In a laser cutter, a fixed mirror sends a 60 W, 10.6 µm beam forward to a moving mirror. A beam that misses the moving mirror would run straight at the open seam beside the lid. It must be stopped inside.

Sizes: x right from the left jamb's inner face, y back from the machine's front, z up from the beam.

- The seam runs from x 0 to x 2; the beam lies at x 2.
- The jamb is 1.2 mm steel, with its rear edge at y 15 up to z 25. Above that it runs on to the rear.
- The lid's side plate swings past at y 11. Above z 46 it reaches further back.
- The moving mirror's screws come forward to y 18.
- The fixed mirror is at y 625. Adjusting it can turn the beam by up to 4° sideways, up or down.
- The stop stays in place when the lid opens.
- Volume: 400 a year.

A beam turned by 4° strays 610 mm x tan 4° = 43 mm on its way to the jamb. It starts at x 2, so I take the stop to x 45. The plate is 45 mm wide, and begins at the jamb so that it laps the seam's full width.

Upward it reaches 44.5 mm above the beam, which covers the same 43 mm and stays under the deeper part of the lid's side plate. Downward it reaches 67.5 mm.

It is a flat piece of 2 mm DC01, laser-cut, welded by its edge to the jamb and powder-coated with the cabinet. Between y 13 and y 15 it clears the lid's plate by 2 mm and the mirror's screws by 3 mm. The two free corners are rounded to 5 mm.

Steel doesn't pass this wavelength and doesn't burn as plastic would. The paint will scorch where the beam lands, and how long the plate withstands 60 W on one spot is to be tested.

The part in FreeCAD (millimetres):

```python
"""Beam stop. Laps the lid's left seam, and stops a beam that misses the moving mirror.

x is the brief's. y starts at the plate's front face, which is the brief's y 13,
and z at the plate's middle, 11.5 mm below the beam.
"""

import FreeCAD as App
import Part
from FreeCAD import Vector

PLATE = 2
BEAM_STOP = (45, 112)

(width, height), corner = BEAM_STOP, 5
plate = Part.makeBox(width, PLATE, height, Vector(0, 0, -height / 2))
corners = [
    e for e in plate.Edges
    if e.CenterOfMass.x > width - 0.01 and abs(e.CenterOfMass.z) > height / 2 - 0.01
]

result = plate.makeFillet(corner, corners)
Part.show(result)
```
